The spring mechanism of an outdoor circuit breaker is bolted to a 4.76 mm steel partition in its cabinet, at four points. Design the piece that stands at each point.

Take the partition's rear face as datum. The mechanism's front plate must lie 51.0 mm behind it, because the drive crank on that plate has to run in line with a rod from above. The plate is 9.53 mm thick, with 13.5 mm holes. M12 x 25 bolts go in from the rear, which is the only side a spanner reaches.

With the breaker closed, that rod pulls the mechanism up with 2400 N. Shared equally this is 600 N a point, but the rod's line lies 144 mm to one side of the group's middle, so the worst point takes about 940 N across its free end. It comes and goes 10,000 times. The cabinet is painted after welding. Yearly need: 2400.

Each point has to hold a plate 51 mm away from a thin wall, against a force across its end. I use a solid boss of S235 bright bar, faced, tapped and parted off, then welded to the partition.

The bending moment at the wall is 940 x 51 = 48 N m. A 31.75 mm bar has a section modulus of about 3140 mm3, so it sees 15 MPa. A bare M12 stud, 9.85 mm at its root, would see about 510 MPa. The large diameter also gives 100 mm of weld round the foot, which spreads the moment into the partition.

The length is 51.0 mm between faces, since it sets the crank's plane. The M12 thread is 22 mm deep. Through the 9.53 mm plate the bolt enters 15.5 mm, so it clamps before it reaches the end of the thread. The thread is masked while the cabinet is painted.

CAD program (FreeCAD, mm):

```python
"""Mechanism boss."""

import math
import FreeCAD as App
import Part
from FreeCAD import Vector

PLATE_5 = 4.76
PLATE_16 = 15.88
COARSE = {4: 0.7, 5: 0.8, 6: 1, 8: 1.25, 10: 1.5, 12: 1.75, 16: 2}  # thread pitches
EDGE = 0.5  # chamfer of a machined edge
PARTITION_Y = 47
BOX_D = 80
BOSS_H = 15
CRANK_T = PLATE_16
OUTER = BOX_D / 2 + BOSS_H + 0.5  # where the outer cranks begin
DRIVE_Y = OUTER + 1.5 * CRANK_T
MOUNT_D = 31.75
MECH_Y = DRIVE_Y + CRANK_T / 2 + OUTER
MECH_FRONT = MECH_Y - BOX_D / 2
MOUNT_L = MECH_FRONT - PARTITION_Y - PLATE_5
MOUNT_THREAD = 22


def blind(d, length, core, depth):
    """A hole down from z = 0 that is finished over a length, and drilled deeper."""
    tip = core / 2 * math.tan(math.radians(20))
    finished = Part.makeCylinder(d / 2, length, Vector(0, 0, -length))
    drilled = Part.makeCylinder(core / 2, depth - length, Vector(0, 0, -depth))
    point = Part.makeCone(0, core / 2, tip, Vector(0, 0, -depth - tip))
    return finished.multiFuse([drilled, point]).removeSplitter()


def tapped(d, length):
    return blind(d, length, round(d - COARSE[d], 1), length + 3 * COARSE[d])


boss = Part.makeCylinder(MOUNT_D / 2, MOUNT_L)
boss = boss.makeChamfer(EDGE, [e for e in boss.Edges if e.CenterOfMass.z > MOUNT_L - 0.01])
boss = boss.cut(tapped(12, MOUNT_THREAD).translated(Vector(0, 0, MOUNT_L)))

result = boss
Part.show(result)
```
